Design the carrier for the control electronics in a tracked vehicle's front bay. Distances are forward from the mounting wall, sideways from the centreline, and up from the ground.

- Wall: four 6.6 mm holes, at ±100 and heights 190 and 328. Screws come from behind.
- To carry: a 160 x 100 board with six M3 fixings; two 84 x 56, one 84 x 46 and one 64 x 46 unit with their plugs up; two 76 x 74 power converters. About 1.5 kg in all, with 10 g shocks. Each unit has an ear at either end, 11 mm long.
- Motor controllers leave 260 mm of width. A motor below reaches height 325 and, with its brake, stays 118 ahead of the wall.
- It is lowered through an opening that starts 19.5 ahead of the wall. On the left, beyond 98 from the centreline, a gearbox stands from 285 forward and rises above the units. Its motor reaches across the bay, from 290 forward.
- Two 3 mm gussets will be welded underneath.
- 40 a year.

Everything with plugs on top wants a shelf, and the converters want a wall to shed heat into. One folded angle gives both. I laser-cut it from 3.04 mm 5052-H32 and fold it once: light, conductive and weldable.

The shelf is at height 348, above the motor. It is 240 mm wide and 268 mm deep, which takes the four units in two rows and the board in front. The back leg goes down to 170 and carries both converters side by side.

To come in, the tray must pass about 21 mm ahead of its final place. Its front edge then reaches 289 mm, past the gearbox's face at 285. Cutting the front corners off by 32 mm lets it by. The gearbox's motor, at 290, leaves 2 mm of play: the tray goes down between 19.5 and 21.5 mm ahead of its place.

The back has four 8.7 mm holes for pressed-in M6 nuts, so the wall screws need no hand behind them. Twelve 4 mm holes take pressed-in studs for the units, and six of 4.2 mm take the board's standoffs.

CAD program (CadQuery, mm):

```python
"""Electronics tray.

x = 0 is the centreline, with +x to the left, and z = 0 is the ground. Forward is -y, and the wall's front face lies at y = -21.52.
"""

import cadquery as cq

SIDES = (-1, 1)
T3 = 3.04
R3 = 4
BULKHEADS = (-20, 400)
TRAY_X, TRAY_FRONT, TRAY_Z, TRAY_LOW = 120, -290, 348, 170
TRAY_BACK = BULKHEADS[0] - T3 / 2
TRAY_SCREWS = [(s * 100, z) for s in SIDES for z in (190, 328)]
CLINCH_HOLE = 8.7  # for a self-clinching nut M6
BOARD_Y = -232
BOARD_HOLES = [(x, s * 44) for s in SIDES for x in (-74, 0, 74)]
UNITS = {  # length, width, height and number of sockets of the sealed units on the tray
    "Safety relay": (84, 56, 34, 6), "Receiver": (84, 56, 28, 5), "Fuse box": (84, 46, 30, 4), "Video transmitter": (64, 46, 20, 3), "Converter": (76, 74, 32, 3)}
UNIT_EAR = 6
DECK_UNITS = {"Safety relay": (-58, -135), "Receiver": (58, -135), "Fuse box": (58, -66), "Video transmitter": (-58, -66)}
CONVERTER_X, CONVERTER_Z = 54, 252


def unit_studs(name):
    return [(s * (UNITS[name][0] / 2 + UNIT_EAR), 0) for s in SIDES]


def converter_studs():
    return [(s * CONVERTER_X + x, CONVERTER_Z) for s in SIDES for x, _ in unit_studs("Converter")]


outer = R3 + T3

# shelf and back, bent from one sheet
tray = (
    cq.Workplane("YZ")
    .moveTo(TRAY_FRONT, TRAY_Z)
    .lineTo(TRAY_BACK - outer, TRAY_Z)
    .tangentArcPoint((outer, -outer))
    .lineTo(TRAY_BACK, TRAY_LOW)
    .lineTo(TRAY_BACK - T3, TRAY_LOW)
    .lineTo(TRAY_BACK - T3, TRAY_Z - outer)
    .tangentArcPoint((-R3, R3))
    .lineTo(TRAY_FRONT, TRAY_Z - T3)
    .close()
    .extrude(TRAY_X, both=True)
)
tray = tray.edges("|Z").edges("<Y").chamfer(32)
tray = tray.edges("|Y").edges("<Z").fillet(6)

# holes in the shelf
deck = cq.Workplane("XY", origin=(0, 0, TRAY_Z))
tray = tray.cut(
    deck.pushPoints([(x + a, y + b) for name, (x, y) in DECK_UNITS.items() for a, b in unit_studs(name)])
    .circle(4 / 2)
    .extrude(-T3)
)
tray = tray.cut(
    deck.pushPoints([(x, BOARD_Y + y) for x, y in BOARD_HOLES])
    .circle(4.2 / 2)
    .extrude(-T3)
)

# holes in the back
upright = cq.Workplane("XZ", origin=(0, TRAY_BACK, 0))  # sketches of x and z; its normal points forward
tray = tray.cut(upright.pushPoints(TRAY_SCREWS).circle(CLINCH_HOLE / 2).extrude(T3))
tray = tray.cut(upright.pushPoints(converter_studs()).circle(4 / 2).extrude(T3))

result = tray
```
